When a robot's waist overruns its range, a pin on the turntable pushes a loose slider to the end of a curved track. The slider is a polyurethane bar with a hard shoe on each end; you design the shoe. Both ends use the same one, so 3,000 are needed a year.

Datum: waist axis and track floor. The track is milled in cast aluminium, 8 mm wide and 10 mm deep, centred on a radius of 53.5 mm, with round ends of 4 mm radius. The turntable passes 15.5 mm above the floor. Its hardened pin, 6 mm thick, hangs on the same radius and reaches down to 10.5 mm.

The bar is 6.5 mm wide and 13 mm high, with a flat end to which the shoe is glued. The stopping angle fixes the distance from that end to the shoe's tip at 13.1 mm along the centre line. The blow is 1.9 kN. The shoe must slide freely, dry or lightly greased.

One face meets a hardened pin, the other a soft bar, and the sides slide on aluminium. Wear steel of 450 HB resists denting by the pin. The shape is the same through its whole height, so it is laser cut from plate, then tumbled to take the burrs off the sliding edges, and blackened. Rolled plate sold as 15 mm can be up to about 1 mm thicker, and the shoe would then jam under the turntable, so thicker plate is ground down to 15 mm before it is cut.

The shoe is a piece of ring, 7.5 mm wide on the 53.5 mm radius, which leaves 0.25 mm to each side of the track. It is 15 mm high. That puts its top 0.5 mm under the turntable, so it can't climb out, and gives the pin 4.5 mm of height to push on.

The nose is a half round that nests in the track's round end. Its radius is 0.25 mm less than the end's, so the blow presses on a strip about 1 mm wide and 10 mm high: 1,900 / 10 = 190 MPa on average, and about 250 MPa at the peak. The cast aluminium yields at 200 MPa in plain compression, but under so narrow a strip it begins to yield only at a peak of some 1.7 times that, 340 MPa, so the track's end holds. The heel is flat and radial, and larger than the bar's end, so the whole bar is supported. The glue is only ever pressed.

With a 10° body and the nose, the shoe measures 9.3 + 3.75 = 13.1 mm.

The part in CadQuery (millimetres):

```python
"""Stop dog. One shoe: its round nose meets the pin or the track's end, its flat heel the buffer."""

import math

import cadquery as cq

STOP_R = 53.5
DOG_WIDTH = 7.5
DOG_HEIGHT = 15
DOG_SWING = 80
DOG_BUFFER_SWING = 60


def polar(radius, angle):
    return radius * math.cos(math.radians(angle)), radius * math.sin(math.radians(angle))


swing = (DOG_SWING - DOG_BUFFER_SWING) / 2
inner, outer = (STOP_R + side * DOG_WIDTH / 2 for side in (-1, 1))
shoe = (
    cq.Workplane("XY")
    .moveTo(outer, 0)
    .threePointArc(polar(outer, swing / 2), polar(outer, swing))
    .tangentArcPoint(polar(inner, swing), relative=False)
    .threePointArc(polar(inner, swing / 2), (inner, 0))
    .close()
    .extrude(DOG_HEIGHT)
)

result = shoe
```
